- Job: closes one side of a drone's frame between two blocks, and ties the frame's two plates together there.
- Plates: 1.5 mm thick, 50 mm apart, with 4.5 mm holes 40 and 210 mm from the first end of the outer edge, 6 mm in from it.
- Blocks: their side faces meet the outer edge 255.6 mm apart. From square, they lean inward by 21° at the first end and 39° at the second, so the inner side is shorter.
- The four places in a frame are two mirrored pairs.
- Load: shear between the plates, up to 206 N from one rotor.
- Outdoors, with spray from outside. Every gram is carried in flight.
- 480 a year.

The two ends have different angles and the places are mirrored, so I keep the rail symmetrical top to bottom. Turned over, one piece then fits all four places.

It is 50 x 10 mm flat bar in 6061-T6, mitred at 21° and 39° with 0.3 mm free at each end. Solid, it would weigh about 336 g. Three pockets milled from the inside bring that to about 123 g. They leave a closed 1.5 mm skin outside, against spray, and 3 mm flanges against the plates. In shear the skin sees 206 / (1.5 x 50) = 2.7 MPa, so strength does not set it.

At 40 and 210 mm the bar stays solid over 12 mm, full height. Each of these columns is tapped M4 from both ends, 9 mm deep. The pocket corners have a 5.5 mm radius, so an ordinary end mill clears them.

CAD program (OpenSCAD, mm):

```openscad
// Side rail.

$fn = 96;
eps = 0.01;

ARM = 30;  // bearing of the arm from the nose
PITCH = 0.7;  // M4
THREAD_L = 9;  // tapped depth in the frame
RIM_H = 50;
ROOT_W = 56;
RIM_SIDE_Y = 278;
RIM_CORNER_R = 324;
RAIL_T = 10;
RAIL_SKIN = 1.5;
RAIL_FLANGE = 3;
RAIL_BOLT = 6;
RAIL_BOSS = 12;
RAIL_GAP = 0.3;
POCKET_R = 5.5;
RAIL_HOLES = [40, 210];

// The point r along a bearing and t to its left.
function polar(bearing, r, t = 0) =
    [r * cos(bearing) - t * sin(bearing), r * sin(bearing) + t * cos(bearing)];

RIM = [[ROOT_W / 2, RIM_SIDE_Y], polar(ARM, RIM_CORNER_R, ROOT_W / 2)];
run = RIM[1] - RIM[0];
rail_bearing = atan2(run[1], run[0]);

// Length of the rail's outer face, and the mitres at which it meets its neighbours.
length = norm(run);
mitres = [-rail_bearing, 90 - ARM + rail_bearing];
back = [for (m = mitres) RAIL_T * tan(m)];

// From and to of each pocket between the screw bosses.
rail_pockets = [
    [RAIL_T - 2, RAIL_HOLES[0] - RAIL_BOSS / 2],
    [RAIL_HOLES[0] + RAIL_BOSS / 2, RAIL_HOLES[1] - RAIL_BOSS / 2],
    [RAIL_HOLES[1] + RAIL_BOSS / 2, length - RAIL_T - 2]
];

module bore(d, depth) {
    translate([0, 0, -depth])
        cylinder(d = d, h = depth + eps);
}

// A blind thread, with its core hole two pitches deeper.
module tapped(d, depth) {
    bore(d, depth);
    bore(d - PITCH, depth + 2 * PITCH);
}

module pocket(x0, x1) {
    height = RIM_H - 2 * RAIL_FLANGE;
    translate([(x0 + x1) / 2, -RAIL_SKIN, 0])
        rotate([90, 0, 0])
            linear_extrude(RAIL_T)
                offset(r = POCKET_R)
                    square([x1 - x0 - 2 * POCKET_R, height - 2 * POCKET_R], center = true);
}

difference() {
    linear_extrude(RIM_H, center = true)
        polygon([
            [RAIL_GAP, 0],
            [RAIL_GAP + back[0], -RAIL_T],
            [length - RAIL_GAP - back[1], -RAIL_T],
            [length - RAIL_GAP, 0]
        ]);

    for (p = rail_pockets)
        pocket(p[0], p[1]);

    for (x = RAIL_HOLES, side = [0, 1])
        mirror([0, 0, side])
            translate([x, -RAIL_BOLT, RIM_H / 2])
                tapped(4, THREAD_L);
}
```
